Twelve push keys go into each pass box, 7,200 a year. Each passes a finger's push through the keypad's front plate to a small switch.

Depths are measured inward from the back of the front plate.

- The plate is 1.5 mm thick and has a 10.3 mm hole for the key.
- Behind it lies a 2 mm foam seal with a 9.8 mm hole, which wipes the key. Nothing else on the key may touch the foam.
- The switch's button begins at 3.8 mm. It moves 0.25 mm, needs 2.6 N and pushes the key back out.
- The key must not fall out forwards.
- Neighbouring keys are 20.5 mm away.
- Gloved fingers must find it by touch. It is wiped daily with 70% isopropyl alcohol.

A round key needs no alignment and can be turned from bar, so that is what I choose, in 304, which stands the alcohol without a coating that fingers would wear off.

The stem is 10 mm across and runs 0.15 mm a side in the plate. It stands 2 mm proud of the plate's front, enough to feel through a glove, and has a 1.5 mm radius round its top.

Behind the foam a 12 mm collar keeps the key from falling out through the 10.3 mm hole. Its front lies 2.3 mm deep, 0.3 clear of the foam. It is 1.5 thick, so its back just meets the button at 3.8.

The bar itself is 12 mm bright stock, so the collar's outside needs no cut. The stem is turned in the first chucking, and the back is faced in the second, which sets the length that matters to the switch.

The model, in OpenSCAD:

```openscad
// Key. The collar's shoulder lies on z = 0.

$fn = 96;

KEY_D = 10;
KEY_H = 3.5;
KEY_R = 1.5;
KEY_COLLAR = 12;
KEY_FOAM_T = 2;
KEY_FLOAT = 0.3;
SPACER_L = 10;
SWITCH_H = 7;
STUD_FLANGE_T = 0.8;
KEYPAD_DEPTH = STUD_FLANGE_T + SPACER_L;
KEY_SEAT = KEY_FOAM_T + KEY_FLOAT;
KEY_L = KEY_H + KEY_SEAT;
KEY_FOOT = KEYPAD_DEPTH - SWITCH_H - KEY_SEAT;

module key() {
    rotate_extrude()
        polygon(concat(
            [[0, -KEY_FOOT], [KEY_COLLAR / 2, -KEY_FOOT], [KEY_COLLAR / 2, 0], [KEY_D / 2, 0]],
            [for (i = [0 : 24])
                let (a = i * 90 / 24)
                [KEY_D / 2 - KEY_R + KEY_R * cos(a), KEY_L - KEY_R + KEY_R * sin(a)]],
            [[0, KEY_L]]
        ));
}

key();
```
